- At each end of its travel, a sliding carriage plate meets two rubber buffers. Their 16 mm tips are centred only 2 mm above the plate's underside, so part of each tip would miss. This part gives that portion a face to land on.
- Buffer centres: 62 mm either side of the plate's middle.
- It hangs under the plate, flush with its end.
- Room: 12.5 mm down to two rails, which lie 64 to 84 mm either side of the middle. Between the rails the space is open for another 15 mm. A guide block starts 16.2 mm in from the plate's end.
- Load: about 1 kN along the travel in a homing stop.
- Two per machine, 300 a year.

A plain bar does this, milled from 6061-T6 and anodised against coolant.

The tips reach 70 mm from the middle, so the bar is 144 mm long, 72 mm each way. They hang 6 mm below the plate. A height of 10 mm covers that and still clears the rails by 2.5 mm. The 15 mm width leaves just over 1 mm to the guide block.

Two M6 screws go up through plain 6.6 mm holes, 48 mm either side of the middle. Their heads then hang in the open space between the rails, so the bar needs no counterbores. Tightened to 15 N m, each clamps with about 12 kN. At a friction of 0.15 the pair holds 3.6 kN, well over the 1 kN of a stop.

The part in CadQuery (millimetres):

```python
"""Striker."""

import cadquery as cq

CLEAR = {5: 5.5, 6: 6.6, 8: 9}  # clearance holes
EDGE, CORNER_R = 0.5, 1  # broken edges and lead-ins; the corners of plates
STRIKER_L, STRIKER_W, STRIKER_H = 144, 15, 10  # a bar under each end of the saddle, so that the buffers' whole tips land
STRIKER_SCREWS = (-48, 48)  # M6


def break_edges(body):
    """Rounds the outline's corners, and chamfers all edges of the lowest and the highest face."""
    return body.edges("|Z").fillet(CORNER_R).faces("<Z or >Z").edges().chamfer(EDGE)


bar = break_edges(cq.Workplane("XY").box(STRIKER_L, STRIKER_W, STRIKER_H, centered=(True, True, False)))
bar = (
    bar.faces(">Z")
    .workplane(origin=(0, 0, STRIKER_H))
    .pushPoints([(x, 0) for x in STRIKER_SCREWS])
    .hole(CLEAR[6])
)

result = bar
```
